Cover and cool a board of supply capacitors on the drone's arm, under the rotor. The downwash blows along Y.

Datum: the middle of four posts at (±34, ±43.5) mm; their tops are Z 0, and the case stands on them, held there by 3.5 mm screws. A foam gasket lies just under Z 0, from X -80 to 70 and Y ±39, and the case's edge must press on it all round.

The board is 124 x 60 mm, from X -72 to 52. Its outer face sits at Z 14 and has two M3 screw holes, at (-42, 0) and (27, 0), with the screws coming from below. The capacitors stand up to 25 mm above it, between X -24 and 8. Everything else on that face is under 7 mm. On two arms of each machine a valve stands beside the case, from Y 40 outward, its 2 mm bracket under two of the screws' heads.

It meets spray, solvents and a daily hosing. 8,000 a year.

Heat has to leave a closed box, so the box itself is the cooler: an A380 die casting with fins. At 8,000 a year the die pays, and the fins come free with the shape.

The edge measures 150 x 78 mm and presses on the gasket with its 1.5 mm wall. Most of the roof lies only 24 mm above the posts. A tall band, 40 mm wide, rises to 43 mm over the capacitors alone, which leaves them 27.5 mm above the board. Raising the whole roof would add metal and room for nothing.

Fifteen fins, 12 mm high and 6.5 mm apart, run along Y, so the downwash passes between them. Walls and fins taper to leave the die.

Two bosses hang from the roof to Z 14 and are tapped M3 for the board. Four low ears outside the walls take the screws, so no screw passes through the sealed room. They are 6 mm high, and the valve's bracket lies on two of them.

CAD program (build123d, mm):

```python
"""Filter case. The posts' tops, Z 0 in the brief, lie at Z 44 here; X and Y are the brief's."""

import math
from functools import cache
from build123d import *

ESC_HALF = 39
ESC_FACE = 44
CASE_WALL = 1.5
EAR_TOP = 50
FILTER_ROOF = 68
BAND_TOP = 87
FIN_HEIGHT = 12
FIN_PITCH = 6.5
ESC_EARS = [(x, y) for x in (-34, 34) for y in (-43.5, 43.5)]
FILTER_Z = 58
FILTER_BOLTS = [(-42, 0), (27, 0)]
PORT_D = 33
PORT_PITCH = 2
PITCH = {2.5: 0.45, 3: 0.5, 4: 0.7, 5: 0.8, 6: 1, 8: 1.25, PORT_D: PORT_PITCH}
CUT = Mode.SUBTRACT
ALONG_X = Plane.YZ  # sketches in y and z


def tan(degrees):
    return math.tan(math.radians(degrees))


def rect(x0, x1, y0, y1, r=0):
    return [(x0, y0, r), (x1, y0, r), (x1, y1, r), (x0, y1, r)]


def outline(points, inset=0):
    """A face through corners (x, y) or (x, y, radius), drawn in by inset."""
    if sum(a[0] * b[1] - b[0] * a[1] for a, b in zip(points, [*points[1:], points[0]])) < 0:
        points = points[::-1]
    corners, edges, ends = [Vector(p[0], p[1]) for p in points], [], []
    for k, corner in enumerate(corners):
        come, go = (corner - corners[k - 1]).normalized(), (corners[(k + 1) % len(corners)] - corner).normalized()
        turn = math.atan2(come.cross(go).Z, come.dot(go))
        corner += Vector(0, 0, 1).cross(come + go).normalized() * (inset / math.cos(turn / 2))
        r = points[k][2] if len(points[k]) > 2 else 0
        r = r and max(r - math.copysign(1, turn) * inset, 0.8)
        reach = r * abs(math.tan(turn / 2))
        ends.append((corner - come * reach, corner + go * reach, come))
    for (_, last, _), (first, second, way) in zip([ends[-1], *ends], ends):
        if (first - last).length > 1e-5:
            edges.append(Edge.make_line(last, first))
        if (second - first).length > 1e-5:
            edges.append(Edge.make_tangent_arc(first, way, second))
    return Face(Wire(edges))


def prism(points, start, end, draft=0, on=Plane.XY, inset=0):
    """An outline extruded from start to end along a plane's normal; draft narrows it toward the end."""
    way = 1 if end > start else -1
    face, run = outline([(p[0], way * p[1], *p[2:]) for p in points], inset), Vector(0, 0, abs(end - start))
    solid = Solid.extrude_taper(face, run, draft) if draft else Solid.extrude(face, run)
    return on.location * Pos(0, 0, start) * Rot(90 - 90 * way, 0, 0) * solid


def cone(x, y, d, start, end, draft=0, on=Plane.XY):
    base = Plane(on.from_local_coords((x, y, start)), x_dir=on.x_dir, z_dir=on.z_dir * (end - start))
    height = abs(end - start)
    return Solid.make_cone(d / 2, d / 2 - height * tan(draft), height, base) if draft else Solid.make_cylinder(d / 2, height, base)


def revolved(profile, on=Plane.XY):
    """A profile of (radius, height) revolved about a plane's normal."""
    return on.location * Solid.revolve(Plane.XZ.location * outline(profile), 360, Axis.Z)


def pad(points, start, end, draft=0, on=Plane.XY, inset=0, mode=Mode.ADD):
    add(prism(points, start, end, draft, on, inset), mode=mode)


def bosses(places, d, start, end, draft=0, on=Plane.XY, mode=Mode.ADD):
    add([cone(x, y, d, start, end, draft, on) for x, y in places], mode=mode)


def spin(profile, on=Plane.XY, mode=Mode.ADD):
    add(revolved(profile, on), mode=mode)


def hole(at, along, d, depth, **more):
    """A drilled hole. more: flat (its bottom), ream, sink (a countersink's diameter)."""
    return dict(at=Vector(at), along=Vector(along).normalized(), d=d, depth=depth, **more)


def tapped(at, along, size, depth):
    return hole(at, along, size - PITCH[size], depth + 3 * PITCH[size], tap=size, tap_depth=depth)


def drill(holes):
    for h in holes:
        r, entry = h["d"] / 2, Plane(h["at"], z_dir=h["along"])
        lead = -h.get("lead", 1.5)
        spin([(0, lead), (r, lead), (r, h["depth"]), (0, h["depth"] + (0 if h.get("flat") else r / tan(59)))], entry, CUT)
        if "tap" in h:
            bosses([(0, 0)], h["tap"], lead, h["tap_depth"], on=entry, mode=CUT)
        if "sink" in h:
            spin([(0, 0), (h["sink"] / 2, 0), (0, h["sink"] / 2)], entry, CUT)


UP = (0, 0, 1)
FILTER_CASE = rect(-80, 70, -ESC_HALF, ESC_HALF, 7)


def ears(start, end, draft):
    add([prism([(x - 8, y * 0.86), (x + 8, y * 0.86), (x + 3.2, y * 1.115, 3), (x - 3.2, y * 1.115, 3)], start, end, draft) for x, y in ESC_EARS])


def fins(places, roof):
    edge = prism([(-ESC_HALF + 1.5, roof - 2), (-ESC_HALF + 3, roof + FIN_HEIGHT, 7), (ESC_HALF - 3, roof + FIN_HEIGHT, 7), (ESC_HALF - 1.5, roof - 2)], -110, 90, on=ALONG_X)
    add([edge & prism(rect(x - 0.9, x + 0.9, -45, 45), roof - 2, roof + FIN_HEIGHT + 1, 1.2) for x in places])


FILTER_HOLES = [tapped((x, y, FILTER_Z), UP, 3, 5.5) for x, y in FILTER_BOLTS]


@cache
def filter_casting():
    """The tall band across it houses the capacitors."""
    roof = FILTER_ROOF
    with BuildPart() as case:
        pad(FILTER_CASE, ESC_FACE, roof, 1.5)
        ears(ESC_FACE, EAR_TOP, 2)
        fins([s + k * FIN_PITCH for s, count in ((-72, 7), (18, 8)) for k in range(count)], roof)
        pad(rect(-28, 12, -37.8, 37.8, 4), roof - 1, BAND_TOP, 2)
        pad(FILTER_CASE, ESC_FACE, roof - CASE_WALL, 1.5, inset=CASE_WALL, mode=CUT)
        pad(rect(-26.5, 10.5, -36.3, 36.3, 2.5), roof - 4, BAND_TOP - CASE_WALL, 2, mode=CUT)
        bosses(FILTER_BOLTS, 7.5, roof - 1, FILTER_Z, 2)
        bosses(ESC_EARS, 4.2, ESC_FACE, EAR_TOP, 1.5, mode=CUT)
    return case.part


blank = filter_casting()
holes = FILTER_HOLES

with BuildPart() as piece:
    add(blank)
    drill(holes)

result = piece.part
```
